A robot's forearm hangs on its roll reducer through this part, of which 150 are made a year. Taking the reducer's output face as datum and counting toward the elbow, the output has a 250 mm register and twelve M16 screws on 194 mm; the still case round it is 310 mm across from 10 mm and 370 mm across from 72 mm, and the elbow's front stands at 89 mm; the forearm's root face lies at 9 mm, with a 336 mm bore open toward the wrist, sixteen M12 threads on 360 mm and, 13 mm from the datum on the wrist's side, a plugged M16 hole through its rim in line with the reducer's grease port; and a 50 mm cable tube, flanged on the wrist side with four M4 screws on 63 mm, runs through the middle. It passes 22 kN m of bending and 6.4 kN m of torque, keeps splash off the reducer's seal, and must let old grease out from a port on the 194 mm circle. Its rim carries fifteen M8 threads for attachments and an M16 one for a lifting eye, all at 45 mm, and at 66 mm an 8 mm hole for the gauge that sets the axis to zero against the elbow.

The reducer's output reaches past the forearm's root face, so the ring is dished round the case's nose, with 3 mm of room at the side. The dish sits inside the forearm's bore and is centred by an 8 mm spigot. Its floor is 31 mm thick for the M16 threads and for a radial drilling that drains the grease port.

The worst M16 takes 4 × 22 / (12 × 0.194) = 38 kN of the bending, and the worst M12 takes 15 kN; preloads of about 125 and 67 kN keep both joints shut. The outer flange is 25 mm thick under the M12 heads. A skirt runs back from it and overlaps the reducer's flange by 6 mm, so splash has no straight way to the seal. Scallops of 32 mm in the skirt let a driver reach the screws. The skirt is only 15 mm thick, while the holes in the rim are 24 mm deep for M8 and 38 mm for M16, drill points included, since the lifting eye's 27 mm shank must screw in up to its collar. In the plain skirt they would break through and let splash reach the reducer's nose, so each ends in a boss inside the skirt, between two scallops, with about 5 mm of iron behind it. The bosses stay 8 mm clear of the case's nose and 12 mm clear of its flange. Nothing may stand out of the M8 thread under the forearm's zero pointer, which passes less than 3 mm over it.

Ductile iron suits this stepped shape. It is sand-cast without a core, then milled from both sides and drilled radially for the drain and the holes in the rim.

The part in CadQuery (millimetres):

```python
"""Adapter ring. x runs along the roll axis toward the elbow, and the reducer's output face lies at x = -307."""

import math
import cadquery as cq

STOCK, DRAFT, LEAD_IN, REAMED = 4, 1, 0.8, 0.2
CORNER_R = 4
SPIGOT_PLAY = 0.1
SPOT = 2
BODY_D, CARRIER_D, CARRIER_CIRCLE, PORT = 310, 250, 194, 23.5  # of the reducer; its port's angle
CARRIER_ANGLES = [turn + a for turn in (0, 120, 240) for a in (36, 52, 68, 84)]
PORT_D = 8
OUTPUT4_X = -307
TUBE_D, TUBE_BORE, TUBE_FLANGE_D, TUBE_CIRCLE = 50, 42, 74, 63
ROOT_X = -298
ROOT_CIRCLE, ROOT_SPIGOT = 360, (336, 8)
RING_X, RING_OD, RING_WALL, RING_RECESS, RING_HOLES_X = -229, 410, 15, 7, -262  # the adapter ring at the root
RING_FLANGE_T, RING_FLOOR_T, RING_LIP, RING_SCREW_ROOM = 25, 31, 12, 32  # it is dished round the reducer's nose, and its skirt is scalloped for the screws' driver
DISH_GAP, DISH_FILLET, DISH_RELIEF = 3, 7, 1  # off that nose; at the floor; off the diameter ahead of the spigot
RING_BOSSES = ((30, 163), (22, 176))  # inside the skirt they keep the rim's threads blind, the eye's and the others: width, and how near the axis they reach
DRAIN4_X = -320
RING_FRONT_X, DISH_D = OUTPUT4_X - RING_FLOOR_T, ROOT_SPIGOT[0] - DISH_RELIEF
SCREW_SEAT_X = ROOT_X + RING_FLANGE_T


def turned(profile):
    """A profile of corners (r, along) revolved about X."""
    return cq.Workplane("XZ").polyline([(x, r) for r, x in profile]).close().revolve(360, (0, 0), (1, 0))


def boss(width, inner, outer, low, high):
    """A block on the +Z side that tapers along X."""
    face = cq.Sketch().rect(width, outer - inner).vertices().fillet(CORNER_R)
    return cq.Workplane("YZ", origin=(low, 0, (inner + outer) / 2)).placeSketch(face).extrude(high - low, taper=DRAFT)


def drilled(d, depth, mouth):
    """A drilling down from z = 0 with a pointed end; mouth: the corners (r, z) of its wall above the drilled part."""
    point = (0, -depth - d / 2 / math.tan(math.radians(59)))
    return cq.Workplane("XZ").polyline([(0, 0), *mouth, (d / 2, -depth), point]).close().revolve(360, (0, 0), (0, 1))


def tapped(m, thread, core, depth):
    return drilled(core, depth, [(m / 2, 0), (m / 2, -thread), (core / 2, -thread)])


def about_x(shape, angle):
    return shape.rotate((0, 0, 0), (1, 0, 0), angle)


def screws(x):
    return cq.Workplane("YZ", origin=(x, 0, 0)).polarArray(ROOT_CIRCLE / 2, 11.25, 360, 16)


# the casting
rim, spigot, recess, hole = RING_OD / 2, ROOT_SPIGOT[0] / 2 + STOCK, CARRIER_D / 2 - STOCK, TUBE_BORE / 2
face, back, lip = ROOT_X - STOCK, SCREW_SEAT_X + STOCK, OUTPUT4_X + RING_RECESS + STOCK
dish, land = BODY_D / 2 + DISH_GAP, CARRIER_D / 2 + RING_LIP

ring = turned([
    (hole + 0.7, RING_FRONT_X), (spigot - 1, RING_FRONT_X), (spigot, face), (rim + 1, face),
    (rim - 0.5, RING_X), (rim - RING_WALL + 1, RING_X),
    (rim - RING_WALL + 0.1, back + 4), (rim - RING_WALL - 4, back),
    (dish + 3, back), (dish + 0.94, back - 2),
    (dish, face), (land + 1, face), (land, lip), (recess, lip), (recess - 0.5, face), (hole, face),
])
ring = ring.edges("%CIRCLE").filter(lambda e: abs(e.radius() - dish) < 0.01).fillet(DISH_FILLET)

ring = ring.union(boss(34, rim - 8.2, rim + 1.8, face, RING_HOLES_X + 18))
for k in range(16):
    width, inner = RING_BOSSES[k > 0]
    ring = ring.union(about_x(boss(width, inner, rim - 8, back - STOCK, RING_HOLES_X + 15), 22.5 * k))
ring = ring.cut(screws(back).circle(RING_SCREW_ROOM / 2).extrude(RING_X - face - STOCK, taper=-DRAFT))

# root face and spigot
ring = ring.cut(turned([
    (DISH_D / 2, RING_FRONT_X - 1), (rim + 4, RING_FRONT_X - 1), (rim + 4, ROOT_X),
    ((ROOT_SPIGOT[0] - SPIGOT_PLAY) / 2, ROOT_X), ((ROOT_SPIGOT[0] - SPIGOT_PLAY) / 2, ROOT_X - ROOT_SPIGOT[1]),
    (DISH_D / 2, ROOT_X - ROOT_SPIGOT[1]),
]))

# tube face, tube bore, output recess and the rim round it
tube_face, rim_x = RING_FRONT_X + SPOT, OUTPUT4_X + RING_RECESS
ring = ring.cut(turned([
    (0, RING_FRONT_X - 1), (TUBE_FLANGE_D / 2 + 2, RING_FRONT_X - 1), (TUBE_FLANGE_D / 2 + 2, tube_face),
    (TUBE_D / 2, tube_face), (TUBE_D / 2, OUTPUT4_X - LEAD_IN), (TUBE_D / 2 + LEAD_IN, OUTPUT4_X),
    (CARRIER_D / 2, OUTPUT4_X), (CARRIER_D / 2, rim_x - LEAD_IN), (CARRIER_D / 2 + LEAD_IN, rim_x),
    (land + 3, rim_x), (land + 3, rim_x + STOCK + 1), (0, rim_x + STOCK + 1),
]))

# M12 screws of the root, with their spot faces
ring = ring.cut(screws(SCREW_SEAT_X).circle(20 / 2).extrude(STOCK + 1))
ring = ring.cut(screws(SCREW_SEAT_X).circle(13.5 / 2).extrude(-RING_FLANGE_T - 2))

# M16 threads for the reducer's carrier
carrier_bolts = [
    (CARRIER_CIRCLE / 2 * math.cos(math.radians(a)), CARRIER_CIRCLE / 2 * math.sin(math.radians(a)))
    for a in CARRIER_ANGLES
]
output = cq.Plane(origin=(OUTPUT4_X, 0, 0), xDir=(0, 1, 0), normal=(-1, 0, 0))
ring = ring.cut(cq.Workplane(output).pushPoints(carrier_bolts).circle(16 / 2).extrude(RING_FLOOR_T + 4))

# M8 threads round the rim, and M16 for the eye
rim_thread = tapped(8, 18, 6.8, 22).translate((RING_HOLES_X, 0, rim + 0.4))
for k in range(1, 16):
    ring = ring.cut(about_x(rim_thread, 22.5 * k))
ring = ring.cut(tapped(16, 28, 14, 34).translate((RING_HOLES_X, 0, rim + 1.2)))

# M4 threads for the tube's flange
tube_thread = tapped(4, 10, 3.3, 13).rotate((0, 0, 0), (0, 1, 0), -90).translate((tube_face, 0, TUBE_CIRCLE / 2))
for k in range(4):
    ring = ring.cut(about_x(tube_thread, 45 + 90 * k))

# from the port into the ring, and from a round face across to it, tapped M12x1.5 for its plug
drain = tapped(12, 15, 10.5, 69).translate((DRAIN4_X, 0, DISH_D / 2))
port = drilled(PORT_D, OUTPUT4_X - DRAIN4_X, [(PORT_D / 2, 0)])
port = port.rotate((0, 0, 0), (0, 1, 0), 90).translate((OUTPUT4_X, 0, CARRIER_CIRCLE / 2))
ring = ring.cut(about_x(drain, -90 - PORT)).cut(about_x(port, -90 - PORT))

# reamed zero hole
zero_hole = drilled(8 - 2 * REAMED, 10, [(4 + LEAD_IN, 0), (4, -LEAD_IN), (4, -10)])
ring = ring.cut(about_x(zero_hole.translate((RING_X - 12, 0, rim)), -90))

result = ring
```
